Flight electronics sit in a bay in the middle of a drone's wing. Design the lid that closes it and comes off for service.

Positions are behind the wing's nose and either side of its centre; heights are above the chord plane.
- The opening runs from 167 to 228 mm back and is 216 mm long.
- Four posts take 3.5 mm screws, 16 mm long, at 173 and 222 mm back, ±118 mm.
- The surface round the opening is an arc of 1,250 mm radius, highest 129 mm back at 34.7 mm.
- A lamp base begins 275 mm back.
- Suction in flight is about 1.2 kPa.
- Rain must be shed, and the lid must follow the curved surface without gaps.
- Production is 40 lids a year.

The underside must match a curved wing, and 40 lids a year don't pay for a mould, so the lid is milled from aluminium 6061-T6 and painted.

It measures 96 × 260 mm and laps the opening by at least 15 mm on every side. The lapping rim is 2.5 mm thick and follows the arc. The middle rises as a shallow box with a 2 mm roof and 4 mm walls, which stiffens the lid. Its top edge is rounded to 5 mm.

The screws sit on a sloping surface, so each gets a 9 mm boss with a flat top 37.5 mm above the chord plane. The heads then bear evenly. The holes are 4 mm. Suction on 0.025 m² is about 30 N, or 7.5 N a screw. The rear edge ends 243 mm back, clear of the lamp base.

A lid sintered in PA12 doesn't stay free of gaps. Nothing holds it between the screws at its two ends, 236 mm apart. With a modulus of 1,700 MPa and a second moment of area of about 3,200 mm⁴, the suction bows its middle about 0.85 mm off the wing. In aluminium, at 69,000 MPa, the same shape bows only 0.02 mm, for about 0.12 kg more.

A bare lap lets rain in. The drone stands on its tail, so rain runs down from the wing's nose into the lid's front edge. A thin bead of non-setting sealant therefore goes under the rim, between the opening and the screws and all the way round. It lets the lid come off for service, and is wiped away and laid afresh each time the lid is closed.

The model, in CadQuery:

```python
"""Avionics hatch, milled from aluminium 6061-T6.

A thin bead of non-setting sealant, not drawn, goes under its rim inside the screws each time it is closed.

X runs forward, with the wing's nose at 1335; Y is the height above the chord plane; Z runs along the span from the wing's centre.
"""

import math
import cadquery as cq

SPAN = 2540  # between rotor axes
LEADING_X = 1335
FOIL = [(12, 54), (70, 20), (370, 16), (1250, 8)]  # radius and turn of each arc from the nose; a straight follows
TRAY_HALF = 128
BAY_X, BAY_HALF = (1107, 1168), 108
COVER_X, COVER_RISE, COVER_SEAT, COVER_SCREW_X, COVER_SCREW_Z = (1092, 1188), 8, 37.5, (1113, 1162), 118
BOTH = (1, -1)


def sin(a):
    return math.sin(math.radians(a))


def cos(a):
    return math.cos(math.radians(a))


def tan(a):
    return math.tan(math.radians(a))


def mean(pair):
    return (pair[0] + pair[1]) / 2


def extent(pair):
    return pair[1] - pair[0]


def arcs(start, slope, steps, inset=0.0):
    """Tangent arcs that crown over from a slope, each as three points, and the slope at their end."""
    (x, y), out = start, []
    for r, turn in steps:
        cx, cy = x - r * sin(slope), y - r * cos(slope)
        out.append([(cx + (r - inset) * sin(a), cy + (r - inset) * cos(a)) for a in (slope, slope - turn / 2, slope - turn)])
        slope -= turn
        x, y = cx + r * sin(slope), cy + r * cos(slope)
    return out, slope


def foil_line(inset=0.0):
    """The arcs of one side of the aerofoil, and where its straight meets the chord."""
    bows, slope = arcs((LEADING_X, 0), 90, FOIL, inset)
    x, y = bows[-1][-1]
    return bows, (x + y / tan(slope), 0)


def wing_solid(inset):
    """The upper half of the wing, above the chord plane."""
    bows, tail = foil_line(inset)
    wing = cq.Workplane("XY").moveTo(*bows[0][0])
    for _, middle, end in bows:
        wing = wing.threePointArc(middle, end)
    return wing.lineTo(*tail).close().extrude(SPAN / 2, both=True)


def rounded_block(x, y, length, width, height, radius):
    """A block with rounded corners that rises from height y, centred on x."""
    return (
        cq.Workplane("XZ", origin=(x, y, 0))
        .rect(length, width)
        .extrude(-height)
        .edges("|Y")
        .fillet(radius)
    )


COVER_SCREWS = [(x, s * COVER_SCREW_Z) for x in COVER_SCREW_X for s in BOTH]

rim = rounded_block(mean(COVER_X), 0, extent(COVER_X), 2 * TRAY_HALF + 4, 60, 14).intersect(wing_solid(-2.5))
dome = (
    rounded_block(mean(BAY_X), 28, extent(BAY_X) + 6, 2 * BAY_HALF - 10, 6 + COVER_RISE, 16)
    .faces(">Y")
    .edges()
    .fillet(5)
)
hollow = rounded_block(mean(BAY_X), 0, extent(BAY_X) - 2, 2 * BAY_HALF - 18, 32 + COVER_RISE, 12)
seats = cq.Workplane("XZ", origin=(0, 25, 0)).pushPoints(COVER_SCREWS).circle(9 / 2).extrude(25 - COVER_SEAT)
holes = cq.Workplane("XZ").pushPoints(COVER_SCREWS).circle(4 / 2).extrude(-60)

cover = rim.union(dome).cut(hollow).union(seats).cut(holes).cut(wing_solid(0))

result = cover
```
